Four equal pillars hold the upper deck of an indoor service robot 104 mm above its chassis plate. They stand at the corners of a rectangle 360 mm wide and 230 mm long. The plate is 5 mm thick and the deck 4 mm, and both have 9 mm holes on the pillars' axes for M8 × 16 screws. The deck carries up to 40 kg, and a visitor may push the robot backward with 100 N, 750 mm above the chassis plate. With four in each robot, 2,400 are needed a year.

The push gives 100 N × 0.75 m = 75 N m, which two pillars on each side share over 230 mm: about 163 N each. The weight adds 100 N. On the 151 mm² that remain round an 8 mm hole, that is under 2 MPa. Each pillar's 25 N of the push also bends it by 25 × 0.052 = 1.3 N m, which adds about 3 MPa, so strength doesn't set the size.

The screws do. A 16 mm bar leaves 4 mm of steel round an M8 thread, and a seat about 3 mm wide round the 9 mm holes.

Each end is drilled 18 mm deep. The screws enter by 11 and 12 mm, so they never reach the bottom. Small chamfers let them start easily and keep burrs off the seats.

At 2,400 a year, free-cutting steel suits a short cycle of facing and tapping bright bar, whose outside needs no turning. Zinc plating keeps rust off. The length of 104 mm is the one that matters, since all four set the deck level.

CAD program (build123d, mm):

```python
"""Pillar."""

from build123d import *

FORMED_WALL = 3
SLOT_Z = 216
PLATE_Z = 100
PLATE_T = 5
DECK_T = 4
PLATE_TOP, DECK_TOP = PLATE_Z + PLATE_T, SLOT_Z - FORMED_WALL
DECK_Z = DECK_TOP - DECK_T


def corners(profile):
    """A turned outline of (diameter, z) or (diameter, z, chamfer), as (radius, z) with its chamfers cut."""
    points, out = [Vector(p[0] / 2, p[1]) for p in profile], []
    for k, (point, given) in enumerate(zip(points, profile)):
        neighbours = (points[k - 1], points[(k + 1) % len(points)]) if len(given) == 3 else ()
        out += [point + (other - point).normalized() * given[2] for other in neighbours] or [point]
    return [(p.X, p.Y) for p in out]


def spacer_profile(outside, length, thread, depth):
    """Tapped at both ends, the drill running on past the thread."""
    return [(0, depth), (thread, depth), (thread, 0, 0.3), (outside, 0, 0.5), (outside, length, 0.5), (thread, length, 0.3), (thread, length - depth), (0, length - depth)]


PILLAR = (16, DECK_Z - PLATE_TOP, 8, 18)
profile = spacer_profile(*PILLAR)

with BuildPart() as part:
    with BuildSketch(Plane.XZ):
        Polygon(*corners(profile), align=None)
    revolve(axis=Axis.Z)

result = part.part
```
